Fixed foot of a 50 kg robot arm; 200 a year. Datum: middle of its underside, x forward, mm.

- Stands on a 500 × 464 steel plate with M20 threads at (±220, ±148) and (±165, ±202), and 16 mm dowels at (110, 205) and (−110, −205).
- Carries the swing reducer on a face 150 up: 290 spigot reaching 38 down, 16 M12 on a 322 circle.
- A grease pan of 320 diameter closes it from below at height 102, by 12 M6 on a 304 circle. Grease enters above the pan from outside, by an R1/4 port 110 up.
- Connector panel, 204 × 164, upright at x = −330, its middle 97 up, by 6 M6 at y = ±92 and heights 32, 97 and 162.
- A stop dog swings 22.5° each way on a radial 16 mm pin, 210 ahead and 60 up. The base must catch it; it is struck with 23 kN.
- M12 × 1 position switch at (0, 207), 154 up.
- Three 20 mm cables loop inside.
- An M8 screw on top of the foot holds an earth lug.
- Loads: 4,900 N m of twist, 7,840 N m of tilt.

A round drum joins the reducer to the foot, a box behind it holds the panel, and a nose in front holds the stop dog. Such a hollow shape with thick and thin places is a sand casting, in grey iron, with one core and 1.5° of draft.

The drum is about 404 mm across with walls of 14 to 15 mm. Full tilt puts only 5 MPa in them, so casting and stiffness set the wall, not strength. The foot is 496 × 460 × 31 mm, just inside its plate.

The dog swings in a 26 mm slot, whose ends catch it. A 21 × 40 mm rib inside holds the pin's inner end, so the pin is supported on both sides of the slot. The rib runs up into the top ring, which feeds it in the mould.

The foot is milled first; the reducer's face and the 290 mm bore are then cut from it.

The part in CadQuery (millimetres):

```python
"""Base."""

import math
import cadquery as cq

R14 = 13.16  # pipe thread R1/4
PITCH = {6: 1, 8: 1.25, 12: 1.75}
TAP_DRILL = {6: 5, 8: 6.8, 12: 10.2, R14: 11.8}
LEAD = 0.5  # lead-in chamfer of seats, spigots and shaft ends
DRAFT = 1.5

BASE_TOP = 150
PAN_TOP = 102
FOOT_THICK, PANEL_X = 31, -330
BASE_BODY = [(0, 0), (410, 0), (402, 146), (356, 146), (355, 153), (0, 153)]
BASE_ROOM = [(0, -4), (380, -4), (374, 118), (326, 118), (322, PAN_TOP - 3), (282, PAN_TOP - 3), (281, 154), (0, 154)]
BASE_NOSE_HEIGHT = 146
BASE_BOX_HEIGHT = 188
PANEL_Z, PANEL_GAP = 97, 1.6  # the gap holds a gasket of 2 mm
J1_STOP_RADIUS = 210
DOG_HEIGHT = 60
DOG_SLOT = 26
SWITCH_TOP = 154


def grid(us, vs):
    return [(u, v) for u in us for v in vs]


FOOT_SCREWS = grid((-220, 220), (-148, 148)) + grid((-165, 165), (-202, 202))
BASE_CLAMPING = grid((-172, 172), (-152, 152))


def oblong(u0, u1, v0, v1, radius):
    """The sketch of a rounded rectangle."""
    return (
        cq.Sketch()
        .push([((u0 + u1) / 2, (v0 + v1) / 2)])
        .rect(u1 - u0, v1 - v0)
        .reset()
        .vertices()
        .fillet(radius)
    )


def centred(length, width, radius):
    return oblong(-length / 2, length / 2, -width / 2, width / 2, radius)


def level(z, x=0, y=0):
    return cq.Workplane("XY", origin=(x, y, z))


def spun(points):
    """The solid of a half section of (diameter, height) about the z axis."""
    return (
        cq.Workplane("XZ")
        .polyline([(d / 2, h) for d, h in points])
        .close()
        .revolve(360, (0, 0, 0), (0, 1, 0))
    )


def round_rim(solid, d, radius):
    """Fillets the circular edge of a diameter."""
    return solid.edges("%CIRCLE").filter(lambda edge: abs(edge.radius() - d / 2) < 0.01).fillet(radius)


def boss(outline, height, edge):
    """A cast pad with draft and a rounded top edge."""
    return level(-3).placeSketch(outline).extrude(height + 3, taper=DRAFT).faces(">Z").edges().fillet(edge)


def drilled(spots, d, full, pilot, depth):
    """Blind holes down from the spots on a workplane: the full diameter, then the pilot drill and its point."""
    tip = depth + pilot / 2 * math.tan(math.radians(20))
    drill = spun([(0, 0), (d, 0), (d, -full), (pilot, -full), (pilot, -depth), (0, -tip)]).val()
    return spots.eachpoint(lambda loc: drill.moved(loc), True)


def tapped(spots, size, length, grip):
    """The threads for screws of a length that hold a piece as thick as the grip."""
    thread = length - grip + 2 * PITCH[size]
    return drilled(spots, size, thread, TAP_DRILL[size], thread + 2 * PITCH[size])


def reamed(spots, d, depth):
    return drilled(spots, d, depth, d - 0.2, depth + 1)


# casting
casting = (
    boss(centred(496, 460, 24), FOOT_THICK, 5)
    .union(round_rim(spun(BASE_BODY), 402, 12))
    .union(boss(oblong(150, 238, -78, 78, 18), BASE_NOSE_HEIGHT, 8))
    .union(boss(oblong(PANEL_X - 5.8, -184, -110, 110, 12), BASE_BOX_HEIGHT, 5))
    .union(boss(oblong(-220, -150, -104, 104, 8), 135, 5))
    # the inside corners between body and foot, by the centroids of their arcs
    .edges(cq.selectors.NearestToPointSelector((12, 165, FOOT_THICK)))
    .fillet(10)
    .edges(cq.selectors.NearestToPointSelector((12, -165, FOOT_THICK)))
    .fillet(10)
    .union(boss(oblong(-26, 26, 172, 229, 10), SWITCH_TOP, 5))  # switch boss, on the +y side
)

# rooms
inlet = cq.Workplane("YZ", origin=(202, 0, PAN_TOP + 8))  # J1 grease inlet, before its turn to the +y side
inlet_boss = inlet.placeSketch(oblong(-13, 13, -11, 12, 5)).extrude(-50).rotate((0, 0, 0), (0, 0, 1), 120)
# holds the pin's inner end, and runs up into the top ring, which feeds it
dog_rib = level(-4).placeSketch(oblong(176, 200, -20, 20, 8)).extrude(BASE_TOP)
pocket = spun([(0, -4), (36, -4), (34, 8), (0, 8)]).edges(">Z").fillet(3).val()

rooms = (
    round_rim(round_rim(spun(BASE_ROOM), 374, 10), 326, 6)
    .cut(inlet_boss)
    .cut(dog_rib)
    .union(level(-4, J1_STOP_RADIUS).placeSketch(centred(DOG_SLOT, 116, 6)).extrude(124))
    .union(level(-4).placeSketch(oblong(-13, 13, 170, 217, 6)).extrude(120))
    .union(cq.Workplane("YZ", origin=(PANEL_X - 9, 0, 0)).placeSketch(oblong(-82, 82, 30, 165, 6)).extrude(130))
    .union(cq.Workplane("YZ", origin=(-215, 0, 0)).placeSketch(oblong(-70, 70, 34, 110, 12)).extrude(60))
    .union(level(0).pushPoints(BASE_CLAMPING).eachpoint(lambda loc: pocket.moved(loc), True))
)

piece = casting.cut(rooms)

# foot
piece = (
    piece.cut(level(0, -45).placeSketch(centred(640, 500, 40)).extrude(-4))
    .cut(level(32).pushPoints(FOOT_SCREWS).circle(36 / 2).extrude(-4))  # spot faces
    .cut(level(28).pushPoints(FOOT_SCREWS).circle(22 / 2).extrude(-28))
    .cut(reamed(cq.Workplane("YX").pushPoints([(205, 110), (-205, -110)]), 16, 21))  # dowels
    .cut(level(FOOT_THICK).pushPoints(BASE_CLAMPING).circle(9 / 2).extrude(-FOOT_THICK))
    .cut(tapped(level(FOOT_THICK, -100, 211), 8, 10, 2))  # earth thread, on a spot left bare
)

# reducer and pan
pilot = spun([
    (0, BASE_TOP),
    (290 + 2 * LEAD, BASE_TOP),
    (290, BASE_TOP - LEAD),
    (290, BASE_TOP - 40),
    (0, BASE_TOP - 40),
])
piece = (
    piece.cut(level(BASE_TOP).circle(360 / 2).extrude(4))
    .cut(pilot)
    .cut(tapped(level(BASE_TOP).polarArray(322 / 2, 11.25, 360, 16), 12, 45, 27))
    .cut(level(PAN_TOP).circle(328 / 2).extrude(-4))
    .cut(tapped(cq.Workplane("YX", origin=(0, 0, PAN_TOP)).polarArray(304 / 2, 15, 360, 12), 6, 20, 10))
)

# dog, reference switch and grease inlet
piece = (
    piece.cut(level(118, J1_STOP_RADIUS).placeSketch(centred(DOG_SLOT, 110, 5.5)).extrude(BASE_NOSE_HEIGHT - 117))
    .cut(reamed(cq.Workplane("YZ", origin=(237, 0, DOG_HEIGHT)), 16, 62))
    .cut(level(SWITCH_TOP, 0, 207).circle(12 / 2).extrude(-38))  # M12 x 1, IEC 60947-5-2
    .cut(drilled(inlet, R14, 13, TAP_DRILL[R14], 64).rotate((0, 0, 0), (0, 0, 1), 120))
)

# panel
panel_screws = cq.Workplane("ZY", origin=(PANEL_X, 0, PANEL_Z)).pushPoints(grid((-65, 0, 65), (-92, 92)))
piece = (
    piece.cut(cq.Workplane("ZY", origin=(PANEL_X, 0, 94)).placeSketch(centred(230, 260, 40)).extrude(7))
    .cut(tapped(panel_screws, 6, 16, 4 + PANEL_GAP))
)

result = piece
```
